A patient's shoe, up to 105 mm wide, stands on this part of a powered leg. The leg holds it from the outer side only, and with the foot in the air it may have to carry the whole patient, 1,000 N at mid-width.

Measure from the standing surface below the ankle axis, on the foot's centreline. The ankle bracket's flat face is 63 mm to the outside, with three M8 threads 24 mm up, at 52 and 24 mm ahead and 4 mm behind. The face reaches from 63 mm ahead to 14 mm behind, and down to 9 mm above the standing surface. Three shoe straps are fixed with M4 on both sides, 20 mm up, at 129 and 78 mm ahead and 28 mm behind. A rubber sole is bonded underneath.

One design should serve left and right. Two per machine, 120 a year.

Held from one side, the plate has to be stiff at the corner where floor turns into wall. It is bent from one 6 mm sheet, so no weld sits there. 5052-H32 bends at the 9 mm inner radius used here.

The walls stand 126 mm apart outside and 114 mm inside. The one at the ankle is 137 mm long. The bracket backs only 77 mm of that. With 1,000 N acting 60 mm from it, the wall bends over the bracket's lower edge, below the holes: 60,000 / (77 × 6² / 6) = 130 MPa, about two thirds of the typical yield of 193 MPa.

The floor is 96 × 260 mm with rounded ends, and the tabs stay on its straight edges. The toe strap has its own pair, 34 mm long.

All holes go through both sides, so one plate fits either foot. They are drilled in a jig; then the plate is tumbled and anodised.

The model, in FreeCAD:

```python
"""Foot plate. z = 0 is its underside, 6 mm below the standing surface; the toes point to -y."""

import math

import FreeCAD as App
import Part
from FreeCAD import Vector

CLEAR = {3: 3.4, 4: 4.5, 5: 5.5, 6: 6.6, 8: 9, 10: 11}

ANKLE_HEIGHT = 75
STIRRUP_SCREWS = [(51, y) for y in (-52, -24, 4)]
FOOT_W = 126
HEEL = 80
TOE = -180
PLATE_T = 6
TAB_H = 42
BEND_R = 9
BASE = FOOT_W - 2 * (BEND_R + PLATE_T)
FOOT_TABS, STRAP_Y, STRAP_Z = ((-146, -112), (-95, 42)), {"instep": -78, "toe": -129, "heel": 28}, 26


def drill(shape, places, d):
    holes = [Part.makeCylinder(d / 2, FOOT_W + 2, Vector(-FOOT_W / 2 - 1, y, z), Vector(1, 0, 0)) for y, z in places]
    return shape.cut(holes)


def band_edge(y):
    """The band seen on its edge, in the XZ plane."""
    half = BASE / 2
    outer = FOOT_W / 2
    inner = outer - PLATE_T
    bend_z = BEND_R + PLATE_T

    def spot(x, z):
        return Vector(x, y, z)

    def line(a, b):
        return Part.LineSegment(spot(*a), spot(*b)).toShape()

    def bend(a, b, side, radius):
        k = radius * math.sqrt(0.5)
        middle = spot(side * (half + k), bend_z - k)
        return Part.Arc(spot(*a), middle, spot(*b)).toShape()

    return Part.Face(Part.Wire([
        line((-outer, TAB_H), (-outer, bend_z)),
        bend((-outer, bend_z), (-half, 0), -1, bend_z),
        line((-half, 0), (half, 0)),
        bend((half, 0), (outer, bend_z), 1, bend_z),
        line((outer, bend_z), (outer, TAB_H)),
        line((outer, TAB_H), (inner, TAB_H)),
        line((inner, TAB_H), (inner, bend_z)),
        bend((inner, bend_z), (half, PLATE_T), 1, BEND_R),
        line((half, PLATE_T), (-half, PLATE_T)),
        bend((-half, PLATE_T), (-inner, bend_z), -1, BEND_R),
        line((-inner, bend_z), (-inner, TAB_H)),
        line((-inner, TAB_H), (-outer, TAB_H)),
    ]))


def foot_plate():
    plate = Part.makeBox(BASE, HEEL - TOE, PLATE_T, Vector(-BASE / 2, TOE, 0))
    for end, radius in ((TOE, 30), (HEEL, 34)):
        corners = [e for e in plate.Edges
                   if abs(e.CenterOfMass.z - PLATE_T / 2) < 0.01 and abs(e.CenterOfMass.y - end) < 0.01]
        plate = plate.makeFillet(radius, corners)
    return plate


STIRRUP_HOLES = [(y, ANKLE_HEIGHT + PLATE_T - x) for x, y in STIRRUP_SCREWS]

tabs = [band_edge(y0).extrude(Vector(0, y1 - y0, 0)) for y0, y1 in FOOT_TABS]
p = foot_plate().multiFuse(tabs).removeSplitter()
tips = [e for e in p.Edges if abs(e.CenterOfMass.z - TAB_H) < 0.01 and abs(e.Length - PLATE_T) < 0.01]
p = p.makeFillet(6, tips)
p = drill(p, [(y, STRAP_Z) for y in STRAP_Y.values()], CLEAR[4])
p = drill(p, STIRRUP_HOLES, CLEAR[8])

result = p
Part.show(result)
```
